- Air inside this part and liquid around it: it is the moving wall of a chemical pump and must displace about 69 mL in a 16 mm stroke.
- Datum: the pump core's flat face, square to the pump's axis.
- Core: a sealing groove 88 to 96 mm across and 4 mm deep. Air enters through holes that reach 32.3 mm from the axis.
- Housing: a chamber 88 mm across and 54 mm deep. At its mouth a recess, 96.2 mm across and 2.96 mm deep, clamps the part.
- Shaft: an M14 stud, 26 mm long. Its shoulder is 8 mm above the datum in mid stroke and moves 8 mm each way.
- Air at 5.5 bar drives it; liquid pushes back with 2.8 bar, about five strokes a second.
- KOH, HCl, HF or H2O2 at 15 to 35 °C; no bare metal may touch them.
- 240 a year, with no budget for moulds.

To move 69 mL in 16 mm takes 43 cm², a mean diameter of 74 mm. I use folds of 63 mm bore and 85 mm outside, which leave 1.5 mm to the chamber. They cover 0.8 mm at the edge of the farther air hole, about a twentieth of its area, and leave the rest open.

PTFE withstands all four liquids and bends many times. The part is cut from bar: hollowed round its boss, then grooved from inside and outside.

- **Folds:** seven, with 1.2 mm walls at a pitch of 5.2 mm. Twelve walls share 8 mm each way, about 0.7 mm apiece. The six inner gaps of 1.4 mm allow 8.4 mm, so the boss lands on the core before the folds press together. Eight folds at 4.4 mm would have seven inner gaps of 1 mm, which close after 7 mm. The shaft carries one such part at each end, so the stroke would be 14 mm, not 16, and move about 60 mL, not 69.
- **Seal:** the tongue is 0.08 mm wider than its groove, and the housing squeezes the 3 mm flange by 0.04 mm. No O-ring is needed.
- **Boss:** 24 mm across, threaded deep enough for the whole stud, because PTFE threads are weak.
- **Crown:** 9 mm thick, to leave room for the folds. At full stroke it stops 1 mm short of the chamber's end.

One weakness: when the boss lands, the six inner gaps have only 0.4 mm left between them. Stroke and life need a test.

The model, in CadQuery:

```python
"""Bellows."""

import cadquery as cq

COARSE = {4: 0.7, 5: 0.8, 6: 1, 8: 1.25, 10: 1.5, 12: 1.75, 14: 2}
STROKE = 16
BOSS_D = 24
STUD_D = 14
STUD_L = 26
BELLOWS_D, BELLOWS_BORE, BELLOWS_L, BOSS_END, FLANGE_D, FLANGE_T, CROWN_T = 85, 63, 45, STROKE / 2, 96, 3, 9
FOLD, FOLDS, FOLD_WALL, BEAD_BORE, BEAD_H, FLANGE_SQUEEZE = 5.2, 7, 1.2, 88, 4, 0.04  # the inner gaps add up to more than half the stroke
STUD_TAP = STUD_L + 3


def core_size(d, pitch):
    """The stock drill for a tapped hole."""
    return round(d - pitch, 1) if d - pitch < 13 else round(2 * (d - pitch)) / 2


def tap(d, pitch, start, depth):
    """A blind thread, with two pitches of core hole under it."""
    mouth = cq.Workplane("XY", origin=(0, 0, start))
    core = mouth.circle(core_size(d, pitch) / 2).extrude(depth + 2 * pitch)
    return core.union(mouth.circle(d / 2).extrude(depth))


def ring(inner_d, outer_d, start, width):
    return cq.Workplane("XY", origin=(0, 0, start)).circle(outer_d / 2).circle(inner_d / 2).extrude(width)


outer, inner, flange, bead = BELLOWS_D / 2, BELLOWS_BORE / 2, FLANGE_D / 2 + FLANGE_SQUEEZE, BEAD_BORE / 2 - FLANGE_SQUEEZE
crown, gap = BELLOWS_L - CROWN_T, FOLD / 2 - FOLD_WALL

part = (
    cq.Workplane("XZ")
    .polyline([
        (inner, 0), (bead, 0),
        (bead, -BEAD_H + 0.4), (bead + 0.4, -BEAD_H),
        (flange - 0.4, -BEAD_H), (flange, -BEAD_H + 0.4),
        (flange, FLANGE_T), (outer, FLANGE_T),
        (outer, BELLOWS_L - 1), (outer - 1, BELLOWS_L),
        (0, BELLOWS_L), (0, BOSS_END),
        (BOSS_D / 2, BOSS_END), (BOSS_D / 2, crown), (inner, crown),
    ])
    .close()
    .revolve(360, (0, 0, 0), (0, 1, 0))
)
for i in range(FOLDS):
    part = part.cut(ring(BELLOWS_BORE + 2 * FOLD_WALL, BELLOWS_D, FLANGE_T + FOLD * i, gap))
for i in range(FOLDS - 1):
    part = part.cut(ring(BELLOWS_BORE, BELLOWS_D - 2 * FOLD_WALL, FLANGE_T + FOLD * (i + 0.5), gap))
part = part.cut(tap(STUD_D, COARSE[STUD_D], BOSS_END, STUD_TAP))

result = part
```
